A 24 mm actuator rod leaves its oil-filled tube for the sea here, and must be guided, sealed and wiped. From the tube's shoulder, its nose has an M54 × 1 thread from 2 to 8.5 mm, then a 51.4 mm spigot that ends at 15.5 mm and carries, at 12.5 mm, an O-ring standing 52.2 mm across. The guide bush is 32 mm outside and 9 long, the rod seal 24 × 32 × 5, the wiper 24 × 32 × 4. At full stroke a 40 mm wide carrier on the rod stops against this part with up to 18 kN. At the other end of the stroke the rod's eye comes to 38 mm from the shoulder. Twelve are made a year.

Everything here shares the rod's axis, so the part is turned from 6061-T6, with thread, seal land and gland in one chucking.

It seats on the nose's end, 0.5 mm clear of the tube's shoulder, and is 35 mm long, which leaves the eye 2.5 mm. Bush and seal go into a 32 mm bore from inside and the wiper into one from outside. A 1.5 mm wall between them backs the seal.

The carrier stops on the floor round the bush. Its 18 kN passes to the tube through 5.5 mm of engaged thread: on a 54 mm cylinder that is about 19 MPa. With 63 mm outside there are 4.5 mm of wall over the thread.

A square step at the seal land would shave the O-ring. An 18° cone therefore leads from 52.5 mm, just over the ring's 52.2, down to the 51.5 mm land. The ring also passes the thread without touching it. Two 4.5 mm holes in the face take a pin spanner.

The part in CadQuery (millimetres):

```python
"""Shoulder cap. z runs outward along the rod from the cap's threaded end, which stands 0.5 off the tube's shoulder."""

import cadquery as cq

EDGE = 0.5  # lead-in chamfers
WIPER_T = 4
ROD = 24
GLAND = 32
CAP_D = 63
CAP_SKIRT = 15
CAP_L = 35
CAP_THREAD_L = 7
CAP_LAND = 2.5
CAP_LEAD_IN = (1, 1.5)  # ISO 3601-2: a cone of 18 degrees takes the O-ring onto the land: over the diameter, length

ROD_SEAL_AT = CAP_L - WIPER_T - 1.5
WIPER_AT = CAP_L - WIPER_T

thread = 54
land, mouth = thread - CAP_LAND, CAP_THREAD_L + 2

# radii
outer, gland, rod = CAP_D / 2, GLAND / 2, (ROD + 0.4) / 2
relief = (thread + 0.4) / 2

cap = (
    cq.Workplane("XZ")
    .polyline([
        (thread / 2 + EDGE, 0),
        (outer - EDGE, 0),
        (outer, EDGE),
        (outer, CAP_L - EDGE),
        (outer - EDGE, CAP_L),
        (gland + EDGE, CAP_L),
        (gland, CAP_L - EDGE),
        (gland, WIPER_AT),
        (rod + EDGE, WIPER_AT),
        (rod, WIPER_AT - EDGE),
        (rod, ROD_SEAL_AT + EDGE),
        (rod + EDGE, ROD_SEAL_AT),
        (gland, ROD_SEAL_AT),
        (gland, CAP_SKIRT + EDGE),
        (gland + EDGE, CAP_SKIRT),
        (land / 2, CAP_SKIRT),
        (land / 2, mouth + CAP_LEAD_IN[1]),
        ((land + CAP_LEAD_IN[0]) / 2, mouth),
        (relief, mouth),
        (relief, CAP_THREAD_L),
        (thread / 2, CAP_THREAD_L),
        (thread / 2, EDGE),
    ])
    .close()
    .revolve(360, (0, 0, 0), (0, 1, 0))
)

# for a pin spanner
pin_at = (GLAND + 14) / 2
cap = (
    cap.faces(">Z")
    .workplane(origin=(0, 0, CAP_L))
    .pushPoints([(0, pin_at), (0, -pin_at)])
    .hole(4.5, 4)
)

result = cap
```
